- The removable nose of a quadcopter that flies at 150 km/h. It comes off at each battery change and may land first, with 240 N.
- Datum: centre of the joint with the fuselage (48 x 70 mm, 8 mm corners); mm ahead, and up.
- Fuselage lip: 42.8 x 64.8 mm outside, reaching 22 ahead, open on top over 32 mm, and at both sides from 6.2 down to 6.2 up, from its front edge back to 2 ahead. M2.5 threads in both its sides, 5 ahead, 10.5 down.
- Dorsal fairing: stays on the fuselage and covers the nose's roof from 20 ahead, underside 35 up. Two tongues of the fuselage carry its screws: 5.4 mm wide, ±12.5 across, reaching 6.2 ahead, from 31.6 to 35 up.
- Camera unit, hung under the roof: two M2 threads 7.5 ahead, ±3.5 across, seat 33 up. Its 23 mm drum and domed cheeks, 31 mm wide over all, turn about an axis 25.5 ahead, 33.5 up, and must look out.
- Battery's end stop: 30 mm wide, front face 45.5 ahead, top 12 up; it must not move forward or up.
- Positioning module, 18 mm square, 88 ahead and 2 down, facing 45 degrees between nose and belly; fitted from one side, which a lid then closes.
- Cooling air must enter at both sides.
- Needed: 150 a year.

Low drag asks for a smooth point, so the shell is an ogive 132 mm long that grows from a blunt 1.6 mm tip to the full fuselage section. It is printed from PA12 powder. The shelf, lead clips and ribs inside could not be drawn from a simple mould, and 150 a year would not pay for a complex one.

The skin is 1.6 mm. Over the lip it thickens inward to a 2.4 mm rim with parallel inner faces and 0.2 mm of play. The long overlap takes the landing's bending, and the two screws only stop the nose from sliding off.

Ribs stand ahead of the end stop and over its top corners, so fitting the nose locks it. The module sits on a shelf at 45 degrees. Its opening has a 2.5 mm ledge and a 1.8 mm rebate, which keep the lid flush. A sunk inlet on each side leads air into the body.

The part in build123d (millimetres):

```python
"""Nose shell. x runs aft from the tip, y to the far side and z up; the brief's datum is at x = 132. The lid is on the near side."""

import math
from functools import cache
from build123d import *

AFT, FAR, UP = Vector(1, 0, 0), Vector(0, 1, 0), Vector(0, 0, 1)
NEAR = -FAR
BOTH = (1, -1)
WALL, GAP = 1.6, 0.2
CLEAR = {1.6: 1.8, 2: 2.2, 2.5: 2.7, 3: 3.4}
INSERT_HOLE_L = 5.2
HALF_W, HALF_H, CORNER = 24, 35, 8
NOSE_L, TIP, PLAN_POWER, SIDE_POWER = 132, 0.8, 1.8, 2.35
NOSE_RIM = 2.4
LIP_L = 22
LIP_OPEN = 16
NOSE_SCREW_X, NOSE_SCREW_Z, VENT_X, VENT_D = 127, -10.5, 12, 1.4
HATCH_CORNERS = [(5, 0, 7), (72, 26, 6), (86.5, 15.5, 10)]  # x, z, radius
HATCH_T, LEDGE = 1.8, 2.5
HATCH_SCREWS = [(23, 0), (79, 13), (79, -13)]
DUCT = [(88, 20.5, 5.5), (126, 21.8, 9)]  # x, floor y, height
TILT_X = 106.5
DRUM_R = 11.5
CHEEK_R = 11
CHEEK_KNEE = 10.5
CHEEK_OUT = 15.5
CEILING, CRADLE_HEAD, CRADLE_HEAD_HALF, CRADLE_SCREW_X, CRADLE_SCREW_Y = 33, (120, 130), 7, 124.5, 3.5  # where the camera unit hangs in the nose
DORSAL_SCREW_X = 128.5
DORSAL_SCREW_Y = 12.5
TONGUE_W = 5.4
TAPE = (16, 10, 1)
STOP_X = 86.5
STOP_HALF = 15
STOP_TOP = 12
GPS_X, GPS_Z, GPS_TILT, GPS_SIZE = 44, -2, 45, 18
LEAD_CLIPS = [(62, -5, 22.5), (84, -10, 24)]  # under the nose's roof


def across(x):
    """The plane across the craft at x; sketches on it are in (y, z)."""
    return Plane.YZ.offset(x)


def beside(y):
    """The plane along the craft at y, facing the near side; sketches on it are in (x, z)."""
    return Plane.XZ.offset(-y)


def facing(at, way):
    return Location(Plane(origin=at, z_dir=way))


def boss(at, way, d, length, mode=Mode.ADD):
    with Locations(facing(at, way)):
        Cylinder(d / 2, length, align=(Align.CENTER, Align.CENTER, Align.MIN), mode=mode)


def bore(at, way, d, depth):
    boss(at, way, d, depth, Mode.SUBTRACT)


def block(xs, ys, zs, mode=Mode.ADD):
    spans = (xs, ys, zs)
    with Locations(tuple(sum(span) / 2 for span in spans)):
        Box(*(abs(b - a) for a, b in spans), mode=mode)


def pocket(xs, ys, zs):
    block(xs, ys, zs, Mode.SUBTRACT)


def insert_holes(seats, d, depth=INSERT_HOLE_L):
    """A hole for a heat-set insert under each seat."""
    with Locations(*seats):
        Cylinder((d + 1) / 2, depth, align=(Align.CENTER, Align.CENTER, Align.MAX), mode=Mode.SUBTRACT)


def countersinks(seats, d, depth):
    """Clearance holes with countersinks for ISO 10642 heads."""
    with Locations(*seats):
        CounterSinkHole(CLEAR[d] / 2, 1.12 * d + 0.01, depth, 90)


def prism(points, ys, mode=Mode.ADD):
    """An outline in (x, z), drawn across the craft between two values of y."""
    with BuildSketch(beside(max(ys))) as outline:
        Polygon(*points, align=None)
    extrude(outline.sketch, amount=max(ys) - min(ys), dir=NEAR, mode=mode)


def nose_section(x):
    """Half width, half height and corner radius of the ogive."""
    left = max(1 - x / NOSE_L, 0)
    w = HALF_W - (HALF_W - TIP) * left**PLAN_POWER
    h = HALF_H - (HALF_H - TIP) * left**SIDE_POWER
    return w, h, CORNER * (w / HALF_W) ** 0.6 * (1 - 0.4 * left**8)


def hull(section, start, end, wall=0.0, stations=2):
    """A loft through rounded rectangles, wall inside the skin."""
    with BuildPart() as form:
        for k in range(stations):
            x = start + (end - start) * k / (stations - 1)
            (w, h, r), (w1, h1, _) = section(x), section(x + 0.1)
            with BuildSketch(across(x)):
                RectangleRounded(2 * (w - wall * math.hypot(1, (w1 - w) * 10)), 2 * (h - wall * math.hypot(1, (h1 - h) * 10)), max(r - wall, 0.6))
        loft()
    return form.part


@cache
def nose_hull(wall=0.0):
    return hull(nose_section, 6 + 3 * wall, NOSE_L + 1, wall, 12) if wall else hull(nose_section, 0, NOSE_L, 0, 13)


def body_outline(x, inset=0.0):
    with BuildSketch(across(x)) as outline:
        RectangleRounded(2 * (HALF_W - inset), 2 * (HALF_H - inset), CORNER - inset)
    return outline.sketch


def hatch_outline(grow=0.0):
    corners = HATCH_CORNERS + [(x, -z, r) for x, z, r in HATCH_CORNERS[:0:-1]]
    with BuildSketch(beside(0)) as outline:
        Polygon(*[(x, z) for x, z, _ in corners[::-1]], align=None)
        for x, z, r in corners:
            fillet(outline.vertices().sort_by_distance((x, z, 0))[0], r)
        if grow:
            offset(amount=grow)
    return outline.sketch


def on_nose_side(x, z, depth=0.0):
    """A seat square to the nose's near side, depth under the skin."""
    w = nose_section(x)[0]
    out = Vector(w - nose_section(x + 0.1)[0], -0.1, 0).normalized()
    return facing(Vector(x, -w, z) - out * depth, out)


GPS_PLACE = Pos(GPS_X, 0, GPS_Z) * Rot(0, -90 - GPS_TILT, 0)  # between the nose and -z, the side that is uppermost in forward flight
HATCH_SEATS = [on_nose_side(x, z, HATCH_T + 0.1) for x, z in HATCH_SCREWS]
CRADLE_SEATS = [facing((CRADLE_SCREW_X, side * CRADLE_SCREW_Y, CEILING), UP) for side in BOTH]
CRADLE_SCREW_SEAT = HALF_H - GAP - CEILING


def duct_form(side, grow=0.0):
    """The sunk cooling inlet in each side of the nose; grown, the wall behind it."""
    with BuildPart() as form:
        for x, floor, height in DUCT:
            with BuildSketch(across(x)):
                with Locations((side * (floor - grow + 3), 0)):
                    Rectangle(6, height + 2 * grow)
        loft()
    return form.part


def tongue_outline(z, grow=0.0):
    """The two tongues of the fuselage that carry the dorsal fairing's screws."""
    with BuildSketch(Plane.XY.offset(z)) as outline:
        with Locations(*[(DORSAL_SCREW_X + 3, side * DORSAL_SCREW_Y) for side in BOTH]):
            SlotCenterToCenter(6, TONGUE_W + 2 * grow)
    return outline.sketch


@cache
def make_nose_shell():
    socket = NOSE_L - LIP_L - 0.5
    with BuildPart() as lining:  # what stands inside the wall
        extrude(hatch_outline(LEDGE), amount=HALF_W + 5)
        with BuildSketch(Plane.XY):
            with BuildLine():
                back = Spline(*[(x, HATCH_T + 2 - nose_section(x)[0]) for x in range(12, 100, 14)])
                Polyline(back @ 1, ((back @ 1).X, 1), ((back @ 0).X, 1), back @ 0)
            make_face()
        extrude(amount=HALF_H, both=True, mode=Mode.SUBTRACT)
        with Locations(*[on_nose_side(x, z) for x, z in HATCH_SCREWS]):
            Cylinder(3.2, HATCH_T + INSERT_HOLE_L + 1, align=(Align.CENTER, Align.CENTER, Align.MAX))
        for side in BOTH:
            add(duct_form(side, 1.1))
            ribs = (side * (STOP_HALF - 3.8), side * HALF_W)  # they back the end stop and keep it down
            block((STOP_X - 6.5, STOP_X - GAP), ribs, (-STOP_TOP - 4, 2 - STOP_TOP))
            block((STOP_X - 6.5, STOP_X - GAP), ribs, (STOP_TOP - 3, STOP_TOP + 3))
            prism([(STOP_X - 1, STOP_TOP + GAP), (STOP_X + 1.5, STOP_TOP + GAP), (STOP_X + 3, STOP_TOP + 1.5), (STOP_X + 3, STOP_TOP + 3), (STOP_X - 1, STOP_TOP + 3)], ribs)
        with BuildSketch(Plane(GPS_PLACE).offset(-TAPE[2])):  # shelf of the positioning module
            with Locations((0, 6)):
                Rectangle(GPS_SIZE - 1, 24)
        extrude(amount=-2)
        for x, y, z in LEAD_CLIPS:
            block((x - 1.5, x + 1.5), (y - 2.3, y + 2.3), (z - 2, HALF_H))
            bore((x - 2, y, z), AFT, 2.4, 4)
            pocket((x - 2, x + 2), (y - 0.6, y + 0.6), (z - 3, z))
    with BuildPart() as room:
        add(nose_hull(WALL))
        pocket((socket, NOSE_L + 2), (-HALF_W, HALF_W), (-HALF_H, HALF_H))
        extrude(body_outline(socket, NOSE_RIM), amount=LIP_L + 2)
        loft([body_outline(NOSE_L - 1.2, NOSE_RIM), body_outline(NOSE_L, NOSE_RIM - 1)])  # lead-in for the lip
        block((socket, NOSE_L + 1), (1 - LIP_OPEN, LIP_OPEN - 1), (0, CEILING))
        add(lining.part, mode=Mode.SUBTRACT)
    with BuildPart() as rebate:
        extrude(hatch_outline(), amount=HALF_W + 5)
        add(nose_hull(HATCH_T), mode=Mode.SUBTRACT)
    with BuildPart() as window:
        extrude(hatch_outline(-LEDGE), amount=HALF_W + 5, dir=NEAR)
        for x, z in HATCH_SCREWS:
            bore((x + (2 if z else -1), 1, 1.1 * z), NEAR, 12, 2 * HALF_W)
        pocket((GPS_X - GPS_SIZE / 2, GPS_X + GPS_SIZE), (-6.5, 1), (-HALF_H, HALF_H))  # spares the shelf
    with BuildPart() as nose:
        add(nose_hull())
        add(room.part, mode=Mode.SUBTRACT)
        add(rebate.part, mode=Mode.SUBTRACT)
        add(window.part, mode=Mode.SUBTRACT)
        insert_holes([seat * Pos(0, 0, 1) for seat in HATCH_SEATS], 2, INSERT_HOLE_L + 1)
        bore((VENT_X, 0, 0), NEAR, VENT_D, 8)
        x, floor, height = DUCT[1]
        for side in BOTH:
            add(duct_form(side), mode=Mode.SUBTRACT)
            pocket((x - 3, x + 0.2), (side * (floor - 2), side * (HALF_W + 1)), (0.5 - height / 2, height / 2 - 0.5))
            bore((NOSE_SCREW_X, side * (HALF_W - 3), NOSE_SCREW_Z), FAR * side, CLEAR[2.5], 4)
        with BuildSketch(Plane.XY.offset(CEILING - 4)):  # opening for drum and cheeks
            with Locations((TILT_X, 0)):
                Rectangle(2 * (DRUM_R + 0.4), 2 * CHEEK_KNEE)
            with Locations((TILT_X, CHEEK_KNEE), (TILT_X, -CHEEK_KNEE)):
                Ellipse(CHEEK_R + 0.4, CHEEK_OUT - CHEEK_KNEE + 0.4)
        extrude(amount=8, mode=Mode.SUBTRACT)
        # under the dorsal fairing: seat and screws of the camera unit, notches for the tongues
        block((CRADLE_HEAD[0] + 2, CRADLE_HEAD[1] + 1.4), (-CRADLE_HEAD_HALF - 1.1, CRADLE_HEAD_HALF + 1.1), (CEILING - 1.2, CEILING))
        pocket((CRADLE_HEAD[0], CRADLE_HEAD[1] + 0.1), (-CRADLE_HEAD_HALF - 0.1, CRADLE_HEAD_HALF + 0.1), (CEILING - 2, CEILING))
        countersinks([seat * Pos(0, 0, CRADLE_SCREW_SEAT) for seat in CRADLE_SEATS], 2, 2.5)
        for seat in CRADLE_SEATS:
            bore(seat.position + UP * CRADLE_SCREW_SEAT, UP, 4.5, 1)
        extrude(tongue_outline(CEILING - 1, GAP), amount=4, mode=Mode.SUBTRACT)
    return nose.part


result = make_nose_shell()
```
